A food delivery robot has a gap between its base and its deck, through which a lidar scans. We need the post that holds the deck up at the front corners.

Datum is the top face of the lower plate. That plate is 4 mm thick; the upper one is 6 mm thick and its underside lies at 62 mm. Both have a 17 mm hole for the post, and 20 mm is free beyond each plate. All posts must agree in length within 0.1 mm. The covers leave 23.5 mm holes round the post at 15.5 to 18 mm and from 58 mm up.

The lidar looks past between 30 and 46 mm, so width there costs sight. A USB cable with its plug fitted must pass from base to deck out of view; the plug needs an 11 mm round passage.

Load: 350 N along the axis either way, 25 N across. Indoors, visible, wiped daily. 3,000 a year.

The cable settles the form: a hollow post with an 11 mm bore. Around it a 16 mm waist leaves a 2.5 mm wall and a narrow shadow. The 350 N load makes only about 3 MPa there, so strength does not ask for more.

Everything is round, so I turn it from free-cutting steel 11SMnPb30, drill it from both ends, then paint it. The shoulders are 62 mm apart. Flanges of 22 mm bear on the plates round their 17 mm holes and still pass the 23.5 mm holes in the covers. Beyond each shoulder, 16 mm of M16 × 1 takes the plate and a thin nut. The fine thread leaves more wall over the bore than a coarse one.

The nuts take 35 N·m, which clamps with roughly 35 / (0.2 × 0.016) = 11 kN. Nuts and flanges therefore bear on bare steel, since paint would creep. Two flats, 19 mm across, on the foot hold the post while the nuts are tightened. Short cones lead from waist to flanges.

CAD program (build123d, mm):

```python
"""Post."""

from build123d import *

SIDES = (1, -1)  # left, right
WALL = 3
PEDESTAL_Z = 331
POST_D = 16
POST_FLANGE = 22
POST_FLARE = 4
POST_BORE = 11
POST_THREAD = 16
POST_FOOT_H = 6
POST_HEAD_H = 3
CHASSIS_Z = 68
CHASSIS_T = 8
PLATE_T = 6
TOP_T = 4
PILLAR_L = 90
CHASSIS_TOP = CHASSIS_Z + CHASSIS_T
TOP_Z = CHASSIS_TOP + PILLAR_L
DECK_PLATE_TOP = PEDESTAL_Z - WALL - PILLAR_L
DECK_PLATE_Z = DECK_PLATE_TOP - PLATE_T
CUT = Mode.SUBTRACT


def block(x0, x1, y0, y1, z0, z1):
    return Solid.make_box(x1 - x0, y1 - y0, z1 - z0, Plane((x0, y0, z0)))


def turned(profile, arc=360):
    """The profile (radius, height) turned about Z; an arc of it is centred on the front."""
    with BuildPart() as part:
        with BuildSketch(Plane.XZ.rotated((0, 0, -90 - arc / 2 if arc < 360 else 0))):
            Polygon(*[p[:2] for p in profile], align=None)
            round_corners(profile)
        revolve(axis=Axis.Z, revolution_arc=arc)
    return part.part


def round_corners(points):
    """Rounds the open sketch at those of the points that carry a radius as their third number."""
    for x, y, r in (p for p in points if len(p) == 3):
        fillet(vertices().sort_by_distance((x, y, 0))[0], r)


POST_L, POST_ENDS = DECK_PLATE_Z - TOP_Z - TOP_T, 16
POST_FLATS = (19, 2, 10)  # across, from, to


def threaded_end(d, end_d, end_l, place, way):
    """Half of a stud's end, from the bar to its tip; the shoulder lies at place."""
    return [(r, place + way * z) for r, z in ((d / 2, -0.2), (d / 2 - 0.2, 0), (end_d / 2, 0), (end_d / 2, end_l - 0.7), (end_d / 2 - 0.7, end_l))]


def spanner_flats(across, z0, z1):
    return [block(-20, 20, *sorted((way * across / 2, way * 20)), z0, z1) for way in SIDES]


POST_HALVES = [threaded_end(POST_FLANGE, POST_THREAD, POST_ENDS, 0, -1)[::-1], threaded_end(POST_FLANGE, POST_THREAD, POST_ENDS, POST_L, 1)]


def post_waist(foot):
    """From the top of a foot so high to the upper flange."""
    head = POST_L - POST_HEAD_H
    return [(POST_FLANGE / 2, foot), (POST_D / 2, foot + POST_FLARE), (POST_D / 2, head - POST_FLARE), (POST_FLANGE / 2, head)]


foot = POST_FOOT_H

with BuildPart() as part:
    add(turned([(POST_BORE / 2, -POST_ENDS), *POST_HALVES[0], *post_waist(foot), *POST_HALVES[1], (POST_BORE / 2, POST_L + POST_ENDS)]))
    add(spanner_flats(*POST_FLATS), mode=CUT)

result = part.part
```
